Water that leaks past a pump's shaft seal must not creep along the shaft into the oil motor behind it. This part turns with the shaft and throws the drips off. Positions are from the pump's casing joint, positive towards the motor.

- Shaft: 15.85 mm across, smooth, with no shoulder or groove here; 5,600 rpm.
- Room: a drip chamber 40 mm across, from z = 36 to the motor's spigot at z = 45.
- Drain windows begin at z = 42.
- It is pushed on by hand from the motor's front.
- Water, pesticide, fertiliser and some oil.
- 4,000 a year, at very low cost.

With no shoulder to locate it, the part must hold itself on a plain shaft, so I make it from rubber. A 14.5 mm bore stretches by about 9% on the 15.85 mm shaft. The shaft's front edge is 15.3 mm across, so the ring is wetted and worked over it one side first, then pushed along. Nitrile resists the oil.

A flat ring is enough: water reaching its face is flung off the rim at about 10 m/s. It can therefore be die cut from 2.5 mm sheet, with no mould. The 32 mm outside grows to about 32.8 mm on the shaft and leaves 3.6 mm to the chamber wall. Placed from z = 41.5 to 44, it overlaps the windows and clears the spigot by 1 mm. Spinning loosens a stretched ring: at 5,600 rpm the hoop stress at the bore is about 0.1 MPa, which stretches nitrile of 60 to 70 Shore A (modulus 3.6 to 5.5 MPa) by about 2 to 3%. A 15.5 mm bore would be held by a stretch of only 2%, so that ring could slip and creep along the shaft. The 14.5 mm bore still has about 6% left at full speed. Its grip at full speed still has to be tested.

The part in build123d (millimetres):

```python
"""Slinger, unstretched. z = 0 is its front face, which sits 41.5 mm from the casing joint."""

from build123d import *

SLINGER = (32, 14.5, 2.5)  # outside, bore, thickness; the bore is tight enough to allow for the spin


def outline(*corners):
    """A face through (x, y) or (x, y, corner radius)."""
    with BuildSketch() as s:
        Polygon(*[c[:2] for c in corners], align=None)
        for x, y, r in (c for c in corners if len(c) == 3):
            fillet(s.vertices().sort_by_distance((x, y, 0))[0], r)
    return s.sketch


def turned(*corners):
    """A round body from its half section in (radius, z)."""
    with BuildPart() as p:
        with BuildSketch(Plane.XZ):
            add(outline(*corners))
        revolve(axis=Axis.Z)
    return p.part


def ring(outside, bore, height, z=0):
    return turned((bore / 2, z), (outside / 2, z), (outside / 2, z + height), (bore / 2, z + height))


result = ring(*SLINGER)
```
